Under a lifting strapping unit hangs a light welded frame. If it comes down on a block it is pushed up and trips a switch. This is one of its two long sides.

All positions are from the front end, along the rail:

- 25.4 mm square cross tubes meet its inner side at 12.7 and 153, and a short link at 1,672.
- Two M10 hanger rods stand over its middle line at 107 and 1,550, each in a round threaded boss of 19 mm on the rail's top.
- A switch roller, 7 mm wide, rests on the top from 1,647 to 1,677 as the frame rises, up to 9 mm outside the middle line.
- Load: 75 N, half the frame's weight with some reserve, spread between the rods. Sag under 2 mm, since the switch trips after 13.
- Damp and dusty; 80 needed a year.

The frame should be light, so that a block lifts it easily, yet straight enough not to use up the switch's travel. Square steel tube of 25.4 x 1.6 does both. Over the 1,443 between rods, 75 N bends it by 5 x 75 x 1,443³ / (384 x 210,000 x 13,600) = 1.0 mm, at 13 MPa.

Its size also suits what sits on it. Between the rounded corners the top is flat for 19.8, just enough for the 19 bosses and for a roller that runs up to 9 off the middle. The cross tubes have the same height, so they butt flush.

Length is 1,685: the last link ends level with it, and the roller still has 8 of rail beyond its furthest point. Two square saw cuts finish the piece. It has no holes, because everything is welded on, and S235 tube welds without fuss. Paint follows on the whole frame.

The model, in CadQuery:

```python
"""Trip rail."""

import cadquery as cq

TRIP_TUBE = (25.4, 25.4, 1.6)
TRIP_X = (-2060, -375)


def tube_radius(size):
    return size[2] + 1.2


def tube(size, length):
    """A rectangular tube that runs along x."""
    width, height, wall = size
    outer = (
        cq.Workplane("YZ")
        .rect(width, height)
        .extrude(length)
        .edges("|X")
        .fillet(tube_radius(size))
    )
    inner = (
        cq.Workplane("YZ")
        .rect(width - 2 * wall, height - 2 * wall)
        .extrude(length)
        .edges("|X")
        .fillet(tube_radius(size) - wall)
    )
    return outer.cut(inner)


size = TRIP_TUBE
length = TRIP_X[1] - TRIP_X[0]

result = tube(size, length)
```
